Two of these parts, side by side, link a hydraulic cylinder's rod to the gripping jaw of a paving clamp and let the user reset the jaw's width.

Sizes are from the jaw beam's outer top edge, inward and up:

- The beam's top is flat for 92 mm. It then turns down, with a 12 mm outer radius, into a lip that drops 64 mm while leaning 11 mm inward.
- A 20 mm pin joins the rod's eye to both parts, 3 mm above the beam's top. It must fit at 135 mm and every 50 mm from there to 385 mm.
- The eye is 36 mm in diameter and 63 mm wide, between the two parts. With the pin out, the eye must stop in line with the end settings.
- The cylinder pulls with 17.5 kN at peak, shared by the two.
- Outdoor use; 600 a year.

Everything lies in one plane, so the bar is a flat S355 plate, 6 mm thick, cut by laser and then drilled and tapped.

Six 20.3 mm holes sit in a strip 44 mm high. Each bar takes 8.75 kN, so the net section sees 8,750 / ((44 - 20.3) x 6) = 62 MPa, and the hole's edge 8,750 / (20 x 6) = 73 MPa.

At the root the plate follows the beam's top and 55 mm of its lip. The weld thus runs round the corner and takes both the pull and the small moment from the pull's line lying above it, and the plate deepens toward it. The eye turns on its pin, so the bars can't hold the jaw against tilting; the jaw's own slides do that.

An M8 hole lies 25 mm beyond each end hole. A button-head screw there, of 7 mm head radius, meets the 18 mm radius of the eye just as the last hole lines up, so the user needn't hunt for it.

CAD program (FreeCAD, mm):

```python
"""Draw bar. Rides on the beam's top and lip; the width pin goes in one of its six holes."""

import math

import FreeCAD as App
import Part
from FreeCAD import Vector

M8 = 8
PIN_D = 20
SIDE_PLAY = 0.5
JAW_R = 8
BED = Vector(-595, 0, 262)
BED_TOP, BED_T = 92, 4
BED_LIP = (11, 64)  # inward, down
BAR_T, BAR_H, BAR_Y = 6, 44, 35
WIDTH_PITCH = 50
WIDTH_HOLES = range(-3, 3)
RAM_Z = 265
RAM_EYE_X = -310
MAIN_RAM = (40, 50, 22, 200, 370, 36, PIN_D, 2 * (BAR_Y - SIDE_PLAY) - BAR_T)


def closed(spots):
    """A face from (start, middle, end) arcs, or plain corners, joined by straight lines."""
    edges = []
    for (a, m, b), (following, _, _) in zip(spots, spots[1:] + spots[:1]):
        if m is not None:
            edges.append(Part.Arc(a, m, b).toShape())
        if (following - b).Length > 1e-6:
            edges.append(Part.LineSegment(b, following).toShape())
    return Part.Face(Part.Wire(edges))


def corner(before, here, after, r):
    """The arc of radius r that rounds a corner."""
    if not r:
        return here, None, here
    u, v = (before - here).normalize(), (after - here).normalize()
    half = u.getAngle(v) / 2
    return here + u * (r / math.tan(half)), here + (u + v).normalize() * (r / math.sin(half) - r), here + v * (r / math.tan(half))


def outline(*corners):
    """A face through corners (x, y) or (x, y, radius)."""
    at = [Vector(c[0], c[1], 0) for c in corners]
    return closed([corner(at[k - 1], at[k], at[(k + 1) % len(at)], c[2] if len(c) > 2 else 0) for k, c in enumerate(corners)])


def plate(shape, t, *holes):
    """A flat plate about z = 0, with holes (d, x, y)."""
    part = shape.translated(Vector(0, 0, -t / 2)).extrude(Vector(0, 0, t))
    return part.cut([Part.makeCylinder(d / 2, t + 2, Vector(x, y, -t / 2 - 1)) for d, x, y in holes])


BAR_XS = [RAM_EYE_X - BED.x + k * WIDTH_PITCH for k in WIDTH_HOLES]
BAR_STOP_XS = (BAR_XS[0] - MAIN_RAM[5] / 2 - 7, BAR_XS[-1] + MAIN_RAM[5] / 2 + 7)

z, end = RAM_Z - BED.z, BAR_STOP_XS[1] + 13
top, bottom = z + BAR_H / 2, z - BAR_H / 2
lip = (BED_TOP + BED_LIP[0] * 55 / BED_LIP[1], -55)
shape = outline((24, 0), (BED_TOP, 0, BED_T + JAW_R), lip, (lip[0] + 12, lip[1]), (lip[0] + 45, bottom, 15), (end, bottom, 8), (end, top, 8), (BED_TOP, top, 30), (24, 12, 5))

result = plate(shape, BAR_T, *[(PIN_D + 0.3, x, z) for x in BAR_XS], *[(M8, x, z) for x in BAR_STOP_XS])
Part.show(result)
```
